Wanted: the cover that closes the back of a small air cylinder and also stops the piston at the end of its stroke. All distances run forwards from the barrel's rear face.

The barrel has a 32 mm bore, 8.9 mm deep, then a shoulder where it narrows to 29 mm. A circlip 1.2 mm thick fits in a groove that starts at 2.6 mm. The seal is a 29 x 1.5 mm O-ring. Air enters through a 1.4 mm hole in the wall at 11 mm and must reach the piston freely.

The piston's flat back has to stop at 24 mm, on a rubber ring 27 mm outside, 20 mm inside and 3 mm thick. A nut, 15 mm across its corners, and the stem's end stand out 12 mm behind the piston.

Air pressure is 7 bar. The cover is seen from outside. Bakes reach 120 °C. 2,000 a year.

Air pushes the cover out with 804 mm² x 0.7 MPa = 563 N, which the circlip takes. A plate 5 mm thick fits between shoulder and clip with 0.1 mm of play, so it goes in by hand without screws. Its edge carries the O-ring in a groove 2 mm wide with a 29.7 mm root.

A post, 12.2 mm long, reaches forward so that the 3 mm rubber ring meets the piston at 24 mm. The post is 27 mm across in the 29 mm bore, and the 1 mm gap round it carries the air.

The rubber ring sits round a spigot 19.9 mm across and 2 mm high. That is 1 mm lower than the rubber, so the piston meets rubber first. A 17 mm hole, 14 mm deep, takes the nut and leaves 3 mm beyond the stem's end.

The piece is turned from 6061 bar and anodised.

CAD program (CadQuery, mm):

```python
"""Rear cover. z = 0 is the plate's front face, 8.8 mm forwards of the barrel's rear face; +z points forwards."""

import cadquery as cq

EDGE = 0.3
SLIP = 0.1
BODY_L = 48
BODY_END = 21
DISC_D = 82
FLANGE_T = 12.5
BONNET_T = 12
STROKE = 14
BARREL_L = 73
REAR_D = 32
REAR_COVER_T = 5
CLIP_T = 1.2
CLIP_EDGE = 2.6
THIN_GROOVE_W = 2
THIN_GROOVE_DEEP = 1.15
NIP = 0.1
GUIDE_L = 21.5
PISTON_T = 12
LAND = 1.6
OVERTRAVEL = 1.5
POST_D, POST_BORE, POST_DEEP, BUMPER_BORE, BUMPER_T, BUMPER_SEAT = 27, 17, 14, 20, 3, 2
X_JOINT = BODY_END - BODY_L - FLANGE_T
X_BARREL = X_JOINT - BONNET_T - NIP  # the barrel's front face
X_REAR = X_BARREL - BARREL_L
X_PISTON = X_BARREL - GUIDE_L - OVERTRAVEL
X_COVER = X_REAR + CLIP_EDGE + CLIP_T + REAR_COVER_T
POST_L = X_PISTON - PISTON_T - STROKE - BUMPER_T - X_COVER

groove = (
    cq.Workplane("XY", origin=(0, 0, -LAND))
    .circle(DISC_D / 2)
    .circle(REAR_D / 2 - THIN_GROOVE_DEEP)
    .extrude(-THIN_GROOVE_W)
)
post = cq.Workplane("XY").circle(POST_D / 2).extrude(POST_L)  # ends the stroke
seat = (
    cq.Workplane("XY", origin=(0, 0, POST_L))
    .circle((BUMPER_BORE - SLIP) / 2)
    .extrude(BUMPER_SEAT)
)

cover = (
    cq.Workplane("XY")
    .circle((REAR_D - SLIP) / 2)
    .extrude(-REAR_COVER_T)
    .edges("%CIRCLE")
    .chamfer(EDGE)
    .cut(groove)
    .union(post)
    .union(seat)
    .faces(">Z")
    .workplane(origin=(0, 0, 0))
    .hole(POST_BORE, POST_DEEP)  # room for the piston's nut
)

result = cover
```
